- Joins the handle of a window cleaning robot to its shell, forms the underside that fingers hook behind, and lets out the fan's exhaust.
- Heights are from the shell's seat, positions from the fan's axis.
- The seat is a round recess, 67.4 mm across and 1 mm deep, with a 3 mm wide key on -X and four 3.2 mm holes at 27.2 mm radius on the diagonals.
- A hood 45 mm across stands inside, up to 32.5 mm, and blows upward.
- A trim ring rests 33.8 mm up; its bore is an oval of 117 x 83 mm.
- The handle's cap has four 6.2 mm bosses at (±38, ±21), ending 34.3 mm up, for screws from below.
- Fingers need 25 mm of height and, at the two ends, 24 mm of overhang.
- Exhaust opening: at least 350 mm², out of the palm's way.
- Loads: 200 N push, 80 N pull.
- 60,000 a year.

A round neck under an oval tray does all of this in one ABS moulding. The neck is 67 mm across with a 2 mm wall. The 200 N push puts 200 / 408 mm² = 0.5 MPa in it, so its size is set by the hood and the screws round it, and not by strength.

It flares with a 5 mm radius into a tray of 121 x 87 mm, about 30 mm above the seat. That leaves some 27 mm of overhang at each end.

The exhaust leaves through eight slots in the tray's underside, four at each end. They are 2.2 mm wide and give about 405 mm² together, facing away from the palm.

Four bosses, 9 mm high and ribbed to the wall, take screws from inside the shell; the 80 N pull is 20 N each. A notch fits the key, so the handle goes on only one way round. The cap's screws sit in sunken seats, and a 1 mm lip centres the trim ring.

CAD program (build123d, mm):

```python
"""Handle neck. The shell's seat lies at Z = 74, and the fan's axis is the Z axis."""

import math
from build123d import *

WALL = 2.0
RIB = 1.4
DRAFT = 1.0
RIB_DRAFT = 0.6
BOSS_R = 3.1
PILOT_D, CLEAR_D = 2.3, 3.2  # for 2.9 mm tapping screws
HEAD_ROOM_D = 6.4
SPIGOT, SPIGOT_PLAY = 1.0, 0.15  # a boss stands this deep in the piece that is screwed to it
LEAD_IN = 0.4
NECK_SEAT_Z, NECK_SEAT_DEPTH, NECK_R = 74.0, 1.0, 33.5
NECK_KEY_W = 3.0
TOWER_R = 4.8
CAP_HALF_LENGTH, CAP_HALF_WIDTH, CAP_END_R = 53.5, 36.5, 34.5
TRAY_Z, TRAY_OFFSET, TRAY_EDGE_R, NECK_FLARE_R = 103.8, 7.2, 3.0, 5.0
RIM_Z = 107.8
RIM_BORE_OFFSET = 5.0
NECK_SCREW_R, NECK_BOSS_H = 27.2, 9.0
CAP_SCREW_AT, CAP_SCREW_Z = (38.0, 21.0), 106.3
EXHAUST_SLOTS, EXHAUST_W = [(43.5, 26.0), (47.5, 28.0), (51.5, 26.0), (55.5, 14.0)], 2.2  # place and length
ENDS = (-1, 1)


def polar(r, angle):
    return r * math.cos(math.radians(angle)), r * math.sin(math.radians(angle))


def lean(height, angle=DRAFT):
    return height * math.tan(math.radians(angle))


CORNERS = (45, 135, 225, 315)
NECK_SCREWS = [polar(NECK_SCREW_R, a) for a in CORNERS]
CAP_SCREWS = [(e * CAP_SCREW_AT[0], s * CAP_SCREW_AT[1]) for e in ENDS for s in ENDS]


def drafted(sketch, z0, z1, angle=RIB_DRAFT):
    solids = [Solid.extrude_taper(f if f.normal_at().Z > 0 else -f, (0, 0, abs(z1 - z0)), angle) for f in sketch.faces()]
    return [(s if z1 > z0 else s.mirror(Plane.XY)).moved(Pos(0, 0, z0)) for s in solids]


def posts(places, r, z0, z1, angle=RIB_DRAFT):
    way = 1 if z1 > z0 else -1
    planes = [Plane((x, y, z0), x_dir=(1, 0, 0), z_dir=(0, 0, way)) for x, y in places]
    if not angle:
        return [Solid.make_cylinder(r, abs(z1 - z0), p) for p in planes]
    return [Solid.make_cone(r, r - lean(abs(z1 - z0), angle), abs(z1 - z0), p) for p in planes]


def holes(places, d, z0, z1):
    return posts(places, d / 2, z0, z1, 0)


def lead_ins(places, d, z, way, size=LEAD_IN):
    """Chamfers at the mouth of holes that run from z upward (1) or downward (-1)."""
    return posts(places, d / 2 + size, z, z + way * (size + 0.1), 45)


def pilots(places, z0, z1, d=PILOT_D):
    """Cored holes for tapping screws, from their chamfered mouth at z0."""
    return posts(places, d / 2, z0, z1, 0.55) + lead_ins(places, d, z0, 1 if z1 > z0 else -1, 0.3)


def block(x0, x1, y0, y1, z0, z1, angle=RIB_DRAFT):
    face = Face.make_rect(abs(x1 - x0), abs(y1 - y0)).moved(Pos((x0 + x1) / 2, (y0 + y1) / 2))
    return drafted(face, z0, z1, angle) if angle else [Solid.extrude(face.moved(Pos(0, 0, z0)), (0, 0, z1 - z0))]


def tie(at, direction, start, end, z0, z1, thickness=RIB, angle=RIB_DRAFT):
    """A rib that runs from start to end, measured from a place along a direction."""
    return [s.moved(Location((*at, 0), direction)) for s in block(start, end, -thickness / 2, thickness / 2, z0, z1, angle)]


def section(points, blends=()):
    """A closed outline with some corners blended: blends lists (corner, radius)."""
    with BuildSketch() as outline:
        with BuildLine():
            Polyline(*points, close=True)
        make_face()
        for corner, radius in blends:
            fillet(outline.vertices().sort_by_distance((*corner, 0))[0], radius)
    return outline.sketch


def turned(points, blends=()):
    with BuildPart() as body:
        revolve(Plane.XZ * section(points, blends), Axis.Z)
    return body.part


def oval(grow):
    """The cap's outline, grown all round."""
    centre, rise = CAP_HALF_LENGTH - CAP_END_R, CAP_HALF_WIDTH - CAP_END_R
    drop = (centre**2 - rise**2) / (2 * rise)
    x, y = polar(CAP_END_R + grow, math.degrees(math.atan2(drop, centre)))
    x += centre
    with BuildSketch() as outline:
        with BuildLine():
            for e in ENDS:
                ThreePointArc((e * x, -e * y), (e * (CAP_HALF_LENGTH + grow), 0), (e * x, e * y))
                ThreePointArc((e * x, e * y), (0, e * (CAP_HALF_WIDTH + grow)), (-e * x, e * y))
        make_face()
    return outline.sketch


def oval_step(grow0, z0, grow1, z1):
    """A length of oval cone, from its wide end to its narrow one."""
    return drafted(oval(grow0), z0, z1, math.degrees(math.atan2(grow0 - grow1, abs(z1 - z0))))


def neck_body(depth=0.0):
    """The round neck that flares into the handle's tray, or the room depth inside it."""
    r, top = NECK_R - depth, TRAY_Z + depth
    corner, reach = (r + lean(top - NECK_SEAT_Z), top), NECK_R + NECK_FLARE_R + 0.9
    return turned([(0, NECK_SEAT_Z), (r, NECK_SEAT_Z), corner, (reach, top), (reach, top + 1), (0, top + 1)], [(corner, NECK_FLARE_R + depth)])


lip = RIM_BORE_OFFSET - SPIGOT_PLAY
seat = CAP_SCREW_Z + WALL
with BuildPart() as neck:
    add(drafted(oval(TRAY_OFFSET), RIM_Z, TRAY_Z, 2))
    fillet(neck.edges().group_by(Axis.Z)[0], TRAY_EDGE_R)
    extrude(Pos(0, 0, RIM_Z) * oval(lip), SPIGOT)
    add(neck_body())
    add(oval_step(lip - 1.2, RIM_Z + SPIGOT, lip - 1.4, TRAY_Z + WALL), mode=Mode.SUBTRACT)
    add(neck_body(WALL), mode=Mode.SUBTRACT)
    # Bosses for the screws from inside the shell, and the key's notch
    add(posts(NECK_SCREWS, BOSS_R, NECK_SEAT_Z, NECK_SEAT_Z + NECK_BOSS_H))
    add([s for a in CORNERS for s in tie((0, 0), a, NECK_SCREW_R + 2, NECK_R - 1, NECK_SEAT_Z, NECK_SEAT_Z + NECK_BOSS_H - 1)])
    add(pilots(NECK_SCREWS, NECK_SEAT_Z, NECK_SEAT_Z + NECK_BOSS_H), mode=Mode.SUBTRACT)
    add(tie((0, 0), 180, NECK_R - 3, NECK_R + 1, NECK_SEAT_Z, NECK_SEAT_Z + NECK_SEAT_DEPTH + 0.1, NECK_KEY_W + 0.4, 0), mode=Mode.SUBTRACT)
    # Sunken seats for the cap's screws
    add(posts(CAP_SCREWS, TOWER_R, TRAY_Z + 1, seat + SPIGOT, DRAFT))
    add(holes(CAP_SCREWS, HEAD_ROOM_D, TRAY_Z - 1, CAP_SCREW_Z) + holes(CAP_SCREWS, 2 * (BOSS_R + SPIGOT_PLAY), seat, seat + SPIGOT), mode=Mode.SUBTRACT)
    add(holes(CAP_SCREWS, CLEAR_D, CAP_SCREW_Z, seat), mode=Mode.SUBTRACT)
    # Exhaust slots under the overhang
    with BuildSketch(Plane.XY.offset(TRAY_Z)):
        for x, length in EXHAUST_SLOTS:
            with Locations((x, 0), (-x, 0)):
                SlotOverall(length, EXHAUST_W, rotation=90)
    extrude(amount=WALL, mode=Mode.SUBTRACT)

result = neck.part
```
